- Seals a motor's terminal box to the flat side of the frame, to IP67.
- Datum: the centre of the box's connector, y toward the motor's flange.
- Box underside: 46 mm wide, from y = −23 to +25, walls 3 mm, with a foot 47 mm wide down to y = −33. Round each corner screw a solid column fills the room's corner, from 12.4 mm off the datum in x and y out to the walls, and presses on the seal too. The face is as cast.
- Frame: a painted extruded flat 59 mm wide.
- Six M3 screws: four at the corners of a 31.75 mm square on the datum, two at x = ±16, y = −28.
- To stay open: a 25 mm lead hole centred at y = −5, and an earth lug screwed on at x = 4, y = 14, its barrel reaching to x = 15, y = 4.
- Oil and grease outside, warm frame. 3,000 a year.

Neither face is machined, so the seal must take up their unevenness. Soft NBR sheet 1.5 mm thick does that when squeezed to 1.2 mm, and it resists oil. A steel-rule die cuts it in one stroke.

One rectangle, 48 by 59 mm, covers box and foot together. It stands out slightly at the sides and toward the flange, and ends flush with the foot.

The window is a cross, made of one opening 22 by 42 mm and another 40 by 22 mm. A plain rectangle as large as the box's room would leave the four corner screws without rubber round them, and water could follow their threads. The cross keeps a pad at each. Upright and arms together just clear the 25 mm lead hole and give the earth lug room. Where the arms reach the sides, 3 mm of rubber still lies under the box wall.

All six screw holes are 3.4 mm.

CAD program (FreeCAD, mm):

```python
"""Box gasket."""

import FreeCAD as App
import Part
from FreeCAD import Vector

CLEAR = {3: 3.4, 4: 4.5, 5: 5.5, 6: 6.6, 10: 11}
SEAT_M = 3
BOX_W = 46
BOX_TOP = 25
BOX_BOTTOM = 23
BOX_WALL = 3
FOOT_L = 10
FOOT_X = 16
BOX_GASKET_T = 1.5
POWER_SHELL = (41.3, 31.75, 34.9, 19, 31.8, 8)


def corners(w, h):
    return [(sx * w / 2, sy * h / 2) for sx, sy in ((1, 1), (-1, 1), (-1, -1), (1, -1))]


def rounded_plate(w, h, r, y=0):
    plate = Part.makeBox(w, h, BOX_GASKET_T, Vector(-w / 2, y - h / 2, 0))
    return plate.makeFillet(r, [e for e in plate.Edges if e.BoundBox.ZLength > BOX_GASKET_T / 2])


POWER_HOLES = corners(POWER_SHELL[1], POWER_SHELL[1])
FOOT_HOLES = [(x, -BOX_BOTTOM - FOOT_L / 2) for x in (-FOOT_X, FOOT_X)]

gasket = rounded_plate(BOX_W + 2, BOX_TOP + 1 + BOX_BOTTOM + FOOT_L, 2, (BOX_TOP + 1 - BOX_BOTTOM - FOOT_L) / 2)
gasket = gasket.cut(rounded_plate(22, BOX_TOP + BOX_BOTTOM - 2 * BOX_WALL, 2, 1))
gasket = gasket.cut(rounded_plate(BOX_W - 2 * BOX_WALL, 22, 2))
for x, y in POWER_HOLES + FOOT_HOLES:
    gasket = gasket.cut(Part.makeCylinder(CLEAR[SEAT_M] / 2, BOX_GASKET_T + 2, Vector(x, y, -1)))

result = gasket.removeSplitter()
Part.show(result)
```
